Two bolts clamp a busway joint overhead. Each must pull 30 to 35 kN, and the fitter has only a plain wrench, so the bolt itself has to limit the torque to between 70 and 85 N m. A coloured tag, 3 mm thick and 44 mm across, must come away at that moment, as a sign that the bolt is tight. The joint must still be possible to slacken and retighten later.

Measure from the seat under the head. The seat is a hardened washer with a 13.5 mm bore. Below it the bolt passes a sleeve with a 12.5 mm bore, and an M12 nut has its thread from 162 to 175.5 mm. Before tightening, free springs put the nut 2.2 mm further away, and at least 10 mm of thread must engage then. The seat lies in a slot 40 mm wide, whose lips rise 9.1 mm above it. Nothing may rise more than 25 mm above the seat. The surroundings are dry, at about 100 °C; 2,400 are needed each year.

Two 27 mm hexagons sit on one shank, joined by a neck. The wrench turns the outer one, 7 mm high, until the neck shears; the tag, wider than both, keeps it off the inner one. The inner one, 10 mm high, lifts the neck and tag clear of the slot's lips and stays for later service. Only 0.9 mm of it stands above the lips, so service takes a 27 mm socket less than 40 mm across, on a torque wrench set to 80 N m. The total height is 20.2 mm.

The neck sets the torque. At 7.6 mm diameter, with shear strength 0.6 of the 1,040 to 1,220 MPa of class 10.9, it fails at πd³τ/12 = 72 to 84 N m. The neck is 3.2 mm long, which takes the 3 mm tag. It carries no bolt tension, because it lies above the inner head.

The neck limits the torque, not the pull. At a torque coefficient K of 0.2, 72 to 84 N m give T/(Kd) = 30 to 35 kN, which leaves nothing for friction to vary: K = 0.18 gives up to 39 kN, and K = 0.22 as little as 27 kN, both outside the need. The bolt alone therefore misses this need. The finish and oil on thread and seat must be chosen for K = 0.2, and the pull measured on samples of each batch before it is used, but friction can still differ by 10% between bolts of one batch. Each bolt must therefore also be checked on its spring, whose compression shows the pull whatever the friction. A depth gauge beside the tag, from the lips down to the seat, reads 8.0 mm with the springs free and 9.1 mm at 34 kN. A gain of 1.0 to 1.1 mm means about 31 to 34 kN, if samples of the springs have shown that load at that height; outside it, the inner head is turned until the gain is right. The fitter thus needs a depth gauge and the service socket besides the plain wrench.

At 34 kN the M12 thread sees 34,000 / 84.3 = 403 MPa, about half of proof stress. The shank is 177 mm long with a 1.5 mm pointed tip, so about 11 mm of full thread engages while the springs are free. A 0.6 mm radius under the head fits inside the washer's bore.

The head holds as much metal as 110 mm of the 12 mm shank, over nine diameters, and cold heading gathers about eight at most. The blank is therefore cold headed from 16 mm boron steel wire, of which the head takes four diameters; the shank is extruded to 12 mm in two steps, its end to about 10.8 mm in a third, and the thread rolled there. The neck is an undercut, so it is turned afterwards, before hardening.

The part in build123d (millimetres):

```python
"""Joint bolt."""

from math import radians, tan
from build123d import *

BOLT_D = 12
BOLT_L = 177
HEAD_AF = 27
HEAD_R, BOLT_POINT = 0.6, 1.5
INNER_HEAD, OUTER_HEAD, NECK_D, NECK_L = 10, 7, 7.6, 3.2  # class 10.9: the neck shears at 80 N m
UP = (Align.CENTER, Align.CENTER, Align.MIN)
DOWN = (Align.CENTER, Align.CENTER, Align.MAX)


def ring(outside, bore, length):
    with BuildPart() as piece:
        Cylinder(outside / 2, length, align=UP)
        Hole(bore / 2)
    return piece.part


def hexagon(flats, height):
    """A hexagon, chamfered at 30 degrees on top."""
    with BuildPart() as head:
        with BuildSketch():
            RegularPolygon(flats / 2, 6, major_radius=False)
        extrude(amount=height)
        with BuildSketch(Plane.XZ):
            Polygon((0, 0), (flats / 2 - 0.5 + height / tan(radians(30)), 0), (flats / 2 - 0.5, height), (0, height), align=None)
        revolve(mode=Mode.INTERSECT)
    return head.part


with BuildPart() as bolt:
    Cylinder(BOLT_D / 2, BOLT_L, align=DOWN)
    chamfer(bolt.edges().sort_by(Axis.Z)[0], BOLT_POINT)
    add(hexagon(HEAD_AF, INNER_HEAD + NECK_L + OUTER_HEAD))
    fillet(bolt.edges().filter_by(GeomType.CIRCLE).filter_by_position(Axis.Z, -HEAD_R, HEAD_R), HEAD_R)
    with Locations((0, 0, INNER_HEAD)):
        add(ring(2 * HEAD_AF, NECK_D, NECK_L), mode=Mode.SUBTRACT)

result = bolt.part
```
